- One side of the hexagonal ring that carries a walking robot's six legs. Six sides form a regular hexagon, 257 mm across its outer faces.
- Datum: centre of the side's inner face, y along the side, z up.
- Outside, a leg bracket 30 mm wide and 39.3 mm high sits centred on the side; its back is flat over the middle 29.3 mm of that height. Its two M3 clearance holes are at y ±8, z +7.
- Inside, the end of a round spoke butts on the face at y 0, z −11.5. An M3 screw from outside passes through bracket and side into it.
- Worst load: a stuck foot tips the bracket outward with 13.5 N m.
- Indoors, dry.
- Eight a year.

The side has to join its neighbours rigidly and resist being twisted by the leg. Flat bar of 6061-T6, 45 × 3 mm, does this standing on edge. It needs only a saw, a drill and a tap, which suits eight a year.

The 45 mm height covers the 39.3 mm bracket with almost 3 mm to spare above and below. If half of the 13.5 N m goes to each end, the bar sees 6750/(45 × 3²/3) = 50 MPa in torsion, before the spoke helps.

Both ends are mitred at 30°, so that six sides close into a ring and can be welded down the corners. The bracket's two holes are tapped M3 through the full 3 mm. Pivoting where its flat back ends, 21.7 mm below them, the bracket pulls each screw with 13 500/21.7/2 = 311 N. The spoke's hole is a plain 3.4 mm, since that screw's thread is in the spoke.

The part in build123d (millimetres):

```python
"""Frame side."""

import math
from build123d import *

SERVO_TAIL, TAIL_GAP = 35.25, 0.5  # lengths in the leg, which set how high the side stands
THIGH_L = 2 * SERVO_TAIL + TAIL_GAP  # the leg's thigh axis to its ankle axis
ANKLE_Z = 42
HIP_Z = ANKLE_Z + THIGH_L
M2, M25, M3, M4 = 2, 2.5, 3, 4
CLEAR = {M2: 2.4, M25: 2.9, M3: 3.4, M4: 4.5}
MOUNT_SCREWS = [(-8, 7), (8, 7)]  # y and z from the centre of the inner face
FRAME_FLATS, FRAME_H, FRAME_T = 257, 45, 3
FRAME_OUT = FRAME_FLATS / 2
FRAME_IN = FRAME_OUT - FRAME_T
MITRE = 30
SPOKE_Z = HIP_Z - 11.5
CUT = Mode.SUBTRACT
SPOKE_HOLE = (0, SPOKE_Z - HIP_Z)
tapped = ()

inner, outer = (r * math.tan(math.radians(MITRE)) for r in (FRAME_IN, FRAME_OUT))
with BuildPart() as side:
    with BuildSketch():
        Polygon((0, -inner), (FRAME_T, -outer), (FRAME_T, outer), (0, inner), align=None)
    extrude(amount=FRAME_H / 2, both=True)
    with BuildSketch(Plane.YZ):
        with Locations(*MOUNT_SCREWS, *tapped):
            Circle(M3 / 2)
        with Locations(SPOKE_HOLE):
            Circle(CLEAR[M3] / 2)
    extrude(amount=FRAME_T, mode=CUT)

result = side.part
```
